- Keeps two cable trunks, each up to 25 mm thick, out of the grease in a robot's turning waist.
- Heights count upward from the pedestal deck's top face.
- Deck: a 100 H7 bore, 46 mm deep, open below. The tube stands still in it.
- Around it: a fixed bore of 136 mm up to 88 mm, then a turning gear with a 101 mm bore up to 184 mm.
- A 100 × 120 × 12 lip seal turns round it with its lip at 190 to 192 mm. The seal is pushed down over the tube's end after the housing is on.
- The housing's top lies at 205 mm. A plastic bush lines the tube's mouth.
- Waist speed 145°/s, ±185°.
- Yearly need: 800.

Seal and gear set the outside: 100 mm, which leaves 0.5 mm all round inside the gear. An 88 mm bore leaves a 6 mm wall and ample room for two 25 mm trunks side by side.

Drawn C45 tube is turned to shape. Turning leaves a fine spiral that can carry grease past the lip, so the lip's track, from 185 to 197 mm, is then plunge ground to Ra 0.2 to 0.8 µm. At 145°/s the lip slides at only 0.13 m/s, so the track is not hardened.

The lower 46 mm are turned to 100.09 mm and pressed into the deck. A collar of 106 mm, 8 mm high, stops the tube at the right height and still fits the fixed bore round it.

The top ends 206 mm above the deck. It tapers at 20° from 100 to 94.5 mm, starting at 197 mm, so the seal slides on without folding its lip, and the lip runs on the full diameter below.

The model, in build123d:

```python
"""J1 cable tube. The deck's top face, on which the collar rests, lies at z = 195."""

import math
from collections import namedtuple
from build123d import *

UP = Vector(0, 0, 1)
LEFT = Vector(0, 1, 0)
FRONT = Vector(1, 0, 0)
ORIGIN = Vector(0, 0, 0)
Round = namedtuple("Round", "start outside inside", defaults=((),))  # steps of (diameter, z at which it ends)
Taper = namedtuple("Taper", "d end")  # a step that is a cone from the one before it to the one after
Ring = namedtuple("Ring", "bore d width")


def facing(at, out):
    out = Vector(out)
    return Plane(at, x_dir=FRONT if abs(out.X) < 1e-6 else LEFT if abs(out.Y) < 1e-6 else UP.cross(out), z_dir=out)


LIP_SEAL = Ring(100, 120, 12)
BASE_SEAT = 195
BASE_CEILING = 149
DOME_TOP = 400


def polygon(corners):
    """A face through (x, y) corners; a third figure rounds that corner."""
    with BuildSketch() as sketch:
        with BuildLine():
            Polyline([p[:2] for p in corners], close=True)
        make_face()
        for radius in {p[2] for p in corners if len(p) > 2 and p[2]}:
            fillet([sketch.vertices().sort_by_distance(p[:2])[0] for p in corners if p[2:] == (radius,)], radius)
    return sketch.sketch


def spun(profile, at=ORIGIN, out=UP):
    """A solid of revolution through (radius, height) corners."""
    with BuildPart() as body:
        with BuildSketch(Plane.XZ):
            add(polygon(profile))
        revolve(axis=Axis.Z)
    return body.part if (at, out) == (ORIGIN, UP) else facing(at, out) * body.part


def contour(start, steps, side, chamfer=0.8, root=0.4):
    """(radius, z, corner radius) along a turned outside (side 1) or inside (-1): edges chamfered, roots as the tool's nose leaves them."""
    points, z = [], start
    for k, (d, end) in enumerate(steps):
        if d and not isinstance(steps[k], Taper):
            rises = [math.inf if n in (-1, len(steps)) else 0 if isinstance(steps[n], Taper) else side * (d - steps[n][0]) / 2 for n in (k - 1, k + 1)]
            sharp = max(rises) < 0 or side < 0 and d < 20  # a groove, or a drilled hole
            for level, way, rise in zip((z, end), (1, -1), rises):
                c = min(chamfer, rise / 2)
                points += [(d / 2, level, 0)] if sharp else [(d / 2 - side * c, level, 0), (d / 2, level + way * c, 0)][::way] if rise > 0 else [(d / 2, level, root)]
        z = end
    return points


CAP_GRIP = 0.09  # on a cap, seal or thin tube that is knocked in
J1_TUBE = Round(BASE_CEILING, [(LIP_SEAL.bore + CAP_GRIP, BASE_SEAT), (106, BASE_SEAT + 8), (LIP_SEAL.bore, DOME_TOP - 8), Taper(94.5, DOME_TOP - 0.5), (94.5, DOME_TOP + 1)], [(88, DOME_TOP + 1)])
size = J1_TUBE

end = size.outside[-1][1]
with BuildPart() as piece:
    add(spun([(0, size.start), *contour(size.start, size.outside, 1), (0, end)]))
    if size.inside:
        bore = contour(size.start, size.inside, -1)
        add(spun([(0, bore[0][1]), *bore, (0, bore[-1][1])]), mode=Mode.SUBTRACT)

result = piece.part
```
